A survey boat's control module hangs its electronics in a stack below its housing. This shelf is the middle storey. The datum is its centre, in mm.

Above it:
- three cased units (data radio, network switch, GNSS receiver), each 60 x 44 and 45 g, at Y -56, 0 and 56. Each is held from below by two M3 screws at X ±22. Together they give off 6 W.

On both sides:
- M3 standoffs on a grid of 72 x 90, up to the control board and down to a sounder board of 82 x 100.

Also:
- the stack is lowered through a deck opening of 99 x 176;
- leads must be able to pass from one side to the other between the units;
- it sits in a closed, dry room, with wave shocks;
- 200 a year.

Everything fastens square to one plane, so a flat plate is enough. It is laser cut from 1.5 mm aluminium 5052, which also spreads the units' 6 W, and then tumbled to take off sharp edges that could chafe leads.

At 86 x 166 it holds all three units, which span 156, and still passes the deck opening with 6.5 mm to spare at each side and 5 at each end.

Ten holes of 3.4 take M3 with some play: four for the standoffs, six for the units. The standoffs above and below share the same four holes.

The units stand 12 mm apart. Each gap has a slot of 40 x 8 with round ends, so a lead can pass straight through the plate.

The model, in CadQuery:

```python
"""Electronics shelf."""

import cadquery as cq

SIDES = PORT, STARBOARD = -1, 1
CLEARANCE = {2.5: 2.9, 3: 3.4, 4: 4.5, 5: 5.5, 6: 6.6}
STACK_HOLES = (72, 90)
SHELF = (86, 166)
SHELF_T = 1.5
UNIT_PITCH = 56
UNIT_SCREW_PITCH = 44
SHELF_CABLE_HOLE = (40, 8)

shelf = (
    cq.Workplane("XY")
    .box(*SHELF, SHELF_T, centered=(True, True, False))
    .edges("|Z")
    .fillet(6)
    .faces(">Z")
    .workplane(origin=(0, 0, 0))
    .rarray(*STACK_HOLES, 2, 2)
    .hole(CLEARANCE[3])
    .faces(">Z")
    .workplane(origin=(0, 0, 0))
    .rarray(UNIT_SCREW_PITCH, UNIT_PITCH, 2, 3)
    .hole(CLEARANCE[3])
    .faces(">Z")
    .workplane(origin=(0, 0, 0))
    .pushPoints([(0, side * UNIT_PITCH / 2) for side in SIDES])  # cable ways
    .slot2D(*SHELF_CABLE_HOLE)
    .cutThruAll()
)

result = shelf
```
